- Shows a valve's rating and identity for the life of the valve.
- Sits on a flat pad on the painted iron neck, 18 mm wide and 45 mm high.
- Held by two 2.4 mm blind rivets with 5 mm heads, on the pad's vertical centreline, 6.5 and 29.5 mm above its lower edge.
- No load beyond handling and wiping; edges must not catch a hand or cloth.
- Wet plant rooms and outdoor lines.
- One per valve, 4,000 a year.

Stainless 304 sheet needs no coating that could wear away with the text. At 0.5 mm it is thin, yet stays flat between two rivets.

A blank plate would show neither rating nor identity, so a laser engraves four lines before the plate is fitted: DN50, PN16, the maker's name and the valve's own serial number. In the program, MAKER and 00001 stand in for the last two. The text is 0.1 mm deep, which leaves 0.4 mm of steel behind it. Its letters are about 2.5 mm tall and stay 2 mm clear of the 5 mm rivet heads. Pickling then removes the laser's heat tint, where the steel could otherwise rust outdoors.

The plate is 15.5 × 43 mm, which leaves 0.5 to 1.5 mm of pad showing at every edge, so none overhangs. The corners have a 1 mm radius, and tumbling takes the burr off the laser-cut edges and the engraving. The two holes, 5 and 28 mm above the plate's lower edge, are 2.8 mm, giving the rivets 0.4 mm of play to find the holes in the iron while their 5 mm heads still cover them.

CAD program (FreeCAD, mm):

```python
"""Nameplate, centred on the origin, with its back at z = 0 and its upper end towards +Y.

label_z (the plate's centre) and rivet_z are heights above the pipe's axis; the pad's lower edge is at 77.
"""

import FreeCAD as App
import Part
from FreeCAD import Vector

label_w, label_h, label_t, label_z = 15.5, 43, 0.5, 100
rivet_z = (83.5, 106.5)
label_hole = 2.8
text_size, text_depth = 3.5, 0.1  # capitals about 2.5 mm tall
# Each line and its height from the plate's centre; MAKER and 00001 stand in for the maker's name and the serial number
text_lines = [("DN50", 17.5), ("PN16", 12.5), ("MAKER", -2.5), ("00001", -7.5)]

# DejaVu Sans, in font units
font_em, font_ascent, font_descent = 2048, 1901, 483
# Each character's advance and closed contours, the outer one first. A contour starts at its last point;
# (x, y) is a line to that point, and six numbers are two control points and the end of a smooth pair of
# quadratic curves that meet midway between the control points.
glyphs = {
    "D": (1577, [
        [(201, 1493), (616, 1493), (1050, 1493, 1456, 1132, 1456, 748),
         (1456, 362, 1048, 0, 616, 0), (201, 0)],
        [(403, 1327), (403, 166), (647, 166), (956, 166, 1243, 446, 1243, 748),
         (1243, 1048, 956, 1327, 647, 1327)],
    ]),
    "N": (1532, [
        [(201, 1493), (473, 1493), (1135, 244), (1135, 1493), (1331, 1493),
         (1331, 0), (1059, 0), (397, 1249), (397, 0), (201, 0)],
    ]),
    "P": (1235, [
        [(201, 1493), (657, 1493), (908, 1493, 1165, 1266, 1165, 1047),
         (1165, 826, 908, 600, 657, 600), (403, 600), (403, 0), (201, 0)],
        [(403, 1327), (403, 766), (657, 766), (798, 766, 952, 912, 952, 1047),
         (952, 1181, 798, 1327, 657, 1327)],
    ]),
    "M": (1767, [
        [(201, 1493), (502, 1493), (883, 477), (1266, 1493), (1567, 1493), (1567, 0), (1370, 0),
         (1370, 1311), (985, 287), (782, 287), (397, 1311), (397, 0), (201, 0)],
    ]),
    "A": (1401, [
        [(586, 1493), (815, 1493), (1384, 0), (1174, 0), (1038, 383), (365, 383), (229, 0), (16, 0)],
        [(700, 1294), (426, 551), (975, 551)],
    ]),
    "K": (1343, [
        [(201, 1493), (403, 1493), (403, 862), (1073, 1493), (1333, 1493), (592, 797),
         (1386, 0), (1120, 0), (403, 719), (403, 0), (201, 0)],
    ]),
    "E": (1294, [
        [(201, 1493), (1145, 1493), (1145, 1323), (403, 1323), (403, 881), (1114, 881),
         (1114, 711), (403, 711), (403, 170), (1163, 170), (1163, 0), (201, 0)],
    ]),
    "R": (1423, [
        [(974, 678, 1097, 534, 1159, 408), (1364, 0), (1147, 0), (956, 383),
         (882, 533, 743, 631, 623, 631), (403, 631), (403, 0), (201, 0), (201, 1493), (657, 1493),
         (913, 1493, 1165, 1279, 1165, 1063), (1165, 922, 1034, 736, 909, 700)],
        [(403, 1327), (403, 797), (657, 797), (803, 797, 952, 932, 952, 1063),
         (952, 1194, 803, 1327, 657, 1327)],
    ]),
    "0": (1303, [
        [(902, 1520, 1167, 1123, 1167, 745), (1167, 368, 902, -29, 651, -29),
         (400, -29, 135, 368, 135, 745), (135, 1123, 400, 1520, 651, 1520)],
        [(495, 1360, 338, 1053, 338, 745), (338, 438, 495, 131, 651, 131),
         (808, 131, 965, 438, 965, 745), (965, 1053, 808, 1360, 651, 1360)],
    ]),
    "1": (1303, [
        [(254, 170), (584, 170), (584, 1309), (225, 1237), (225, 1421), (582, 1493),
         (784, 1493), (784, 170), (1114, 170), (1114, 0), (254, 0)],
    ]),
    "5": (1303, [
        [(221, 1493), (1014, 1493), (1014, 1323), (406, 1323), (406, 957),
         (450, 972, 538, 987, 582, 987), (832, 987, 1124, 713, 1124, 479),
         (1124, 238, 824, -29, 551, -29), (457, -29, 262, 3, 158, 35), (158, 238),
         (248, 189, 440, 141, 547, 141), (720, 141, 922, 323, 922, 479),
         (922, 635, 720, 817, 547, 817), (466, 817, 305, 781, 221, 743)],
    ]),
    "6": (1303, [
        [(1077, 1276), (1001, 1312, 846, 1350, 770, 1350), (570, 1350, 359, 1080, 344, 807),
         (403, 894, 581, 987, 688, 987), (913, 987, 1174, 714, 1174, 479),
         (1174, 249, 902, -29, 676, -29), (417, -29, 143, 368, 143, 745),
         (143, 1099, 479, 1520, 762, 1520), (838, 1520, 993, 1490, 1077, 1460)],
        [(540, 827, 381, 641, 381, 479), (381, 318, 540, 131, 676, 131),
         (812, 131, 971, 318, 971, 479), (971, 641, 812, 827, 676, 827)],
    ]),
}


def bezier(*poles):
    curve = Part.BezierCurve()
    curve.setPoles(list(poles))
    return curve.toShape()


def contour_solid(contour, origin):
    """Extrude one contour of a character by the text's depth."""
    scale = text_size / font_em

    def point(x, y):
        return origin + Vector(x * scale, y * scale, 0)

    edges = []
    start = point(*contour[-1][-2:])
    for segment in contour:
        end = point(*segment[-2:])
        if len(segment) == 2:
            edges.append(Part.LineSegment(start, end).toShape())
        else:
            c1, c2 = point(*segment[:2]), point(*segment[2:4])
            middle = (c1 + c2) * 0.5
            edges += [bezier(start, c1, middle), bezier(middle, c2, end)]
        start = end
    return Part.Face(Part.Wire(edges)).extrude(Vector(0, 0, text_depth))


engraving = []
for line, y in text_lines:
    scale = text_size / font_em
    x = -sum(glyphs[char][0] for char in line) * scale / 2
    baseline = y - (font_ascent - font_descent) * scale / 2
    for char in line:
        advance, contours = glyphs[char]
        origin = Vector(x, baseline, label_t - text_depth)
        solid = contour_solid(contours[0], origin)
        for contour in contours[1:]:
            solid = solid.cut(contour_solid(contour, origin))
        engraving.append(solid)
        x += advance * scale

plate = Part.makeBox(label_w, label_h, label_t, Vector(-label_w / 2, -label_h / 2, 0))
corners = [e for e in plate.Edges if abs(e.Vertexes[0].Z - e.Vertexes[1].Z) > label_t / 2]
plate = plate.makeFillet(1, corners)
holes = [Part.makeCylinder(label_hole / 2, label_t, Vector(0, z - label_z, 0)) for z in rivet_z]

result = plate.cut(holes).cut(engraving)
Part.show(result)
```
